A quadcopter of up to 20 kg lands on two level skid tubes, 20 mm in diameter, on grass, gravel and van floors. This part cushions one end of a skid and keeps the metal off the ground. Measured from the skid's middle, a leg fitting ends at 84 mm and the tube at 240 mm; the fitting reaches 13 mm below the tube's axis and must stay clear of the floor. One end may carry a quarter of the weight, 49 N. The part must stay put without tools and be cheap to replace; 1,600 a year.

This is a wear part, so it should be no more than a length cut from stock. Extruded foam tube, 38 mm outside, gives that with one saw cut at each end.

Its radius of 19 mm holds the leg fitting 19 − 13 = 6 mm above a flat floor before the foam gives. The sleeve is to grip by its own stretch, with neither glue nor screw. The bore as drawn, 19.6 mm, is only 0.4 mm under the skid, and that is too little: extruded foam commonly varies by 0.5 mm or more either way, and a bore of 20.1 mm would be loose and let the sleeve slip off the skid's end. Before it is made, the bore must come down to 18 mm, held within 1 mm (SLEEVE_GRIP = 2). It is then always at least 1 mm under the skid, and soapy water helps it on. The wall that cushions the landing grows from 9.2 mm to 10 mm.

The length is 156 mm. Pushed on until it starts 90 mm from the skid's middle, it leaves 6 mm to the fitting and stands 6 mm past the tube's end, so the cut edge of the metal is covered as well.

The part in FreeCAD (millimetres):

```python
"""End sleeve. Z runs outward along the skid; Z0 is the sleeve's inner end, 90 mm from the skid's middle."""

import FreeCAD as App
import Part
from FreeCAD import Vector

SKID_D = 20
SLEEVE_D, SLEEVE_GRIP = 38, 0.4
END_SLEEVE_L = 156

d = SLEEVE_D
wall = (SLEEVE_D - SKID_D + SLEEVE_GRIP) / 2
length = END_SLEEVE_L

tube = Part.makeCylinder(d / 2, length).cut(Part.makeCylinder(d / 2 - wall, length))

result = tube
Part.show(result)
```
